Children pose this toy's upright tail by turning it 15 degrees to either side, and it must stay where it is put. The right half is wanted here, 100,000 a year; the left half meets it on the toy's middle plane and holds the threads of three 2.3 mm screws. The root turns on an axis that rises 12 degrees to the rear, in a 16.2 mm hole through a 2 mm wall, which is split on the same plane and closes round it; 8 mm inside the wall's outer face a rubber ring of 14 mm bore and 1.5 mm cord sits in a 16.7 mm seat, and behind the wall fixed stops stand 9.3 to 12.5 mm above the axis, their flat faces 7.5 mm to either side of the middle plane. A hand pushes the tip sideways with 15 N, about 90 mm from the axis.

A curved hollow tail can't be drawn in one piece, so it is split lengthwise and moulded in ABS. This half has the rebate for the other's tongue and three wells for the screw heads.

The root does three jobs. A 16 mm neck turns in the hole. Behind the wall a 19.5 mm flange keeps the tail from being pulled out. Further in, a 14.2 mm stub carries the rubber ring; the gap to its seat is 1.25 mm, so the 1.5 mm cord is squeezed by 0.25 and brakes the tail.

A push at the tip gives 15 x 0.09 = 1.35 N m, more than a brake should hold. A lug on the flange, reaching 14 mm from the axis, then lies flat against the stop and takes about 1.35/0.011 = 120 N. The tail is 17.6 mm thick with 2.8 mm walls, and shallow grooves ring it.

The part in CadQuery (millimetres):

```python
"""Right tail, where it stands in the toy: x = 0 is the middle plane, -x the toy's right, +y its rear and +z up. The root's axis meets the wall's outer face at TAIL_AT. The half is drawn on the left and mirrored at the end."""

from math import cos, radians, sin, tan
import cadquery as cq

X = cq.Vector(1, 0, 0)


def toward(start, length, angle):
    return start[0] + length * cos(radians(angle)), start[1] + length * sin(radians(angle))


WALL = 2
LIP = 1.3  # height of the tongue that locates two shells
DRAFT, PLAY, SEAM = 0.7, 0.1, 0.05  # degrees; room a side in a fit; cement line
GROOVE_W, GROOVE_DEEP = 0.6, 0.25
CLEAR_D, BOSS_D, WELL_D, POST_D = 2.6, 5, 5.2, 7.6  # thread-forming screws and their bosses
WELL_FLOOR, NEST = 1.4, 1  # under a screw's head; how far a boss enters its post
TAIL_AT, TAIL_RISE, TAIL_D, TAIL_SWING = (0, 79.5, 76), 12, 17.6, 15
TAIL_PATH = ((81, 76.3), (100, 82), (117, 93.5), (129, 110), (135.5, 129), (135, 151), (126.5, 177.5))
TAIL_GROOVES, TAIL_SCREWS = (22, 40, 60, 80), (12, 50, 108)  # along the path
TAIL_FLARE_D = 21.5
TAIL_NECK_D, TAIL_FLANGE_D, TAIL_FLANGE, TAIL_STUB_D, TAIL_BORE, TAIL_WALL, TAIL_LUG = 16, 19.5, (-5.6, -2.4), 14.2, 8.6, 2.8, (4, 14)
TAIL_RING_AT = -8
TAIL = cq.Plane(cq.Vector(*TAIL_AT), -X, cq.Vector(0, cos(radians(TAIL_RISE)), sin(radians(TAIL_RISE))))
SLOPE = tan(radians(DRAFT))

tail_path = cq.Edge.makeSpline([cq.Vector(0, y, z) for y, z in TAIL_PATH])


def turned(at, way, *profile):
    """A round feature about the line through at; the profile is (diameter, distance along way)."""
    base = cq.Plane(at, None, way)
    radial = base.xDir * cos(1) + base.yDir * sin(1)
    corners = [(0, profile[0][1]), *[(d / 2, h) for d, h in profile], (0, profile[-1][1])]
    return cq.Workplane(cq.Plane(at, radial, radial.cross(way))).polyline(corners).close().revolve(360, (0, 0), (0, 1))


def rib(plane, across, along, start, end):
    """A drafted rib along the plane's x, growing from start toward end: across and along are its limits in y and z at start."""
    ends = []
    for x, g in ((start, 0), (end, SLOPE * abs(end - start))):
        corners = (
            (across[0] - g, along[0] - g),
            (across[1] + g, along[0] - g),
            (across[1] + g, along[1] + g),
            (across[0] - g, along[1] + g),
        )
        ends.append(cq.Wire.makePolygon([plane.toWorldCoords((x, y, z)) for y, z in corners], close=True))
    return cq.Workplane(obj=cq.Solid.makeLoft(ends, True))


def well_post(at, way, length=50):
    """The hollow post that meets a boss and takes its end."""
    return turned(at, way, (POST_D, NEST), (POST_D + 2 * SLOPE * (length + NEST), -length))


def well(at, way, length):
    nest = BOSS_D + 2 * PLAY
    return turned(
        at, way,
        (nest + 0.4, NEST + 0.2), (nest, NEST - 0.3), (nest, 0),
        (CLEAR_D, 0), (CLEAR_D, -WELL_FLOOR),
        (WELL_D, -WELL_FLOOR), (WELL_D + 2 * SLOPE * length, -length),
    )


def tail_station(length):
    at = length / tail_path.Length()
    return cq.Plane(tail_path.positionAt(at), X, tail_path.tangentAt(at))


def tail_skin(inset):
    radius, straight = TAIL_D / 2 - inset, tail_path.Length() - TAIL_D / 2
    stations = [(1 + (straight - 1) * i / 24, radius) for i in range(24)]
    stations += [(straight + radius * sin(a), radius * cos(a)) for a in map(radians, (0, 22, 42, 58, 72, 84))]
    rings = []
    for s, r in stations:
        plane = tail_station(s)
        points = [plane.toWorldCoords(toward((0, 0), r, 150 + 30 * j)) for j in range(12)]
        rings.append(cq.Wire.assembleEdges([cq.Edge.makeSpline(points, periodic=True, parameters=list(range(13)))]))
    return cq.Workplane(obj=cq.Solid.makeLoft(rings))


def tail_form(inset):
    """The tail with its flared root, the neck that turns in the rump, the flange behind the wall and the stub for the friction ring; with an inset, the room inside."""
    outside = ((TAIL_BORE - 1, TAIL_RING_AT - 2.4), (TAIL_STUB_D - 0.6, TAIL_RING_AT - 2.2), (TAIL_STUB_D, TAIL_RING_AT - 1.8), (TAIL_STUB_D, TAIL_FLANGE[0] - 0.2),
               (TAIL_FLANGE_D, TAIL_FLANGE[0]), (TAIL_FLANGE_D, TAIL_FLANGE[1]), (TAIL_NECK_D, -WALL - 0.2),
               (TAIL_NECK_D, 0.3), (TAIL_FLARE_D, 0.8), (TAIL_FLARE_D, 2), (TAIL_D - 3, 8))
    inside = ((TAIL_BORE, -40), (TAIL_BORE, 0), (TAIL_D - 4.6, 2.6), (TAIL_D - 4.6, 3.5), (TAIL_BORE - 1, 8))
    return tail_skin(inset).union(turned(TAIL.origin, TAIL.zDir, *(inside if inset else outside)))


# half of the skin, still solid, with the rebate that takes the other half's tongue
half = tail_form(0).intersect(cq.Workplane("XY").box(200, 400, 400, centered=(False, True, True)))
root = cq.Workplane(TAIL).workplane(offset=-15).box(30, 30, 21, centered=(True, True, False))
rebate = (
    tail_skin(WALL / 2 - SEAM + (TAIL_WALL - WALL) / 2)
    .cut(root)
    .intersect(cq.Workplane("XY", origin=(-1, 0, 0)).box(LIP + 1.2, 400, 400, centered=(False, True, True)))
)
half = half.cut(rebate)

corner = (-TAIL_LUG[0], TAIL_LUG[1])
lug = (
    cq.Workplane(TAIL)
    .workplane(offset=TAIL_FLANGE[0])
    .polyline([(0, 6), (0, TAIL_LUG[1] + 0.1), corner, toward(corner, 8.5, -90 - TAIL_SWING)])  # its flank lies flat on the stop
    .close()
    .extrude(TAIL_FLANGE[1] - TAIL_FLANGE[0])
    .intersect(rib(TAIL, (5, 15), (TAIL_FLANGE[0] + 0.15, TAIL_FLANGE[1] - 0.15), -7, 1))
)
half = half.union(lug).cut(tail_form(TAIL_WALL))

# screw posts and wells
screws = [tail_station(s).origin + X * NEST for s in TAIL_SCREWS]
post_limit = tail_skin(WALL / 2)
for at in screws:
    half = half.union(well_post(at, -X).intersect(post_limit))
for at in screws:
    half = half.cut(well(at, -X, 20))

# drafted grooves round the limb
groove_floor = tail_skin(GROOVE_DEEP)
for s in TAIL_GROOVES:
    girdle = rib(tail_station(s), (-12, 12), (0, GROOVE_W - PLAY), -2, 12)
    half = half.cut(girdle.cut(groove_floor))

result = half.mirror("YZ")
```
